Needed: 6,000 a year, four in each miniature gripper, to carry the sliding jaw plates.
- Datum: shaft axis, and the plate's inner face.
- Shaft: 2.01 mm, fixed, hardened.
- Plate: 1.5 mm thick, with a hardened track 3.6 mm high. The body's cheek is 0.01 mm beyond the plate's outer face.
- On the inner side a lever fills the space right up to the plate, apart from a recess round the shaft, 4.2 mm across and 0.6 mm deep.
- During assembly the plates, levers and rollers are stacked before the shaft goes in. The roller must not drop out through the plate, and must keep the lever in line.
- Load: 31 N across the axis, reversing; 2 mm of plate travel, 120 cycles a minute.
- Greased once, for life.

Small play is what matters here, so the roller is turned from 100Cr6, hardened, and ground outside to 3.59 mm. That leaves 0.01 mm in the track. The 2.02 mm bore leaves another 0.01 mm on the shaft. Our shop does not grind bores this small, so it is reamed before hardening, and the rollers are then sorted to their shafts.

The running part is 1.45 mm long and stays inside the plate's thickness, clear of the cheek.

A flange, 4 mm across and 0.5 mm thick, sits behind the plate. It stands 0.2 mm over the track's edges above and below, so the roller cannot fall through. It also enters the lever's recess with 0.1 mm to spare all round, which keeps the lever in line until the shaft is in.

The bore bears on about 1.55 mm between its chamfers: 31 / (2.01 x 1.55) = 10 MPa, low for greased hard steel.

The model, in CadQuery:

```python
"""Roller 8."""

import cadquery as cq

shaft_d = 2
track = 3.6  # height of the oblong holes
plate = 1.5
GUIDE_PLAY = 0.01  # of a roller on its shaft and in its track, of the levers between the slides, and of each slide on its cheek
PIN_OVER = 0.01  # shafts and drive pins over their nominal size
MOUTH = 0.2  # chamfer of holes
FLANGE, FLANGE_T, FLANGE_PLAY = 0.2, 0.5, 0.1  # a roller's flange stands this far over its track, and lies clear in the lever's recess

pin_d = shaft_d + PIN_OVER
slip_d = pin_d + GUIDE_PLAY
roller_d, roller_l = track - GUIDE_PLAY, plate - FLANGE_PLAY / 2
flange_d = track + 2 * FLANGE


def make_roller():
    """Turns on a shaft, in an oblong hole of the slide. Its flange is captive behind the slide, and keeps the lever in line until the shaft is in.
    Origin: on the axis, in the flange's shoulder"""
    return (
        cq.Workplane("XY")
        .circle(roller_d / 2)
        .extrude(-roller_l)
        .union(cq.Workplane("XY").circle(flange_d / 2).extrude(FLANGE_T))
        .faces("<Z or >Z")
        .edges()
        .chamfer(MOUTH / 2)
        .faces(">Z")
        .workplane()
        .hole(slip_d)
        .edges(cq.selectors.RadiusNthSelector(0))
        .chamfer(MOUTH)
    )


result = make_roller()
```
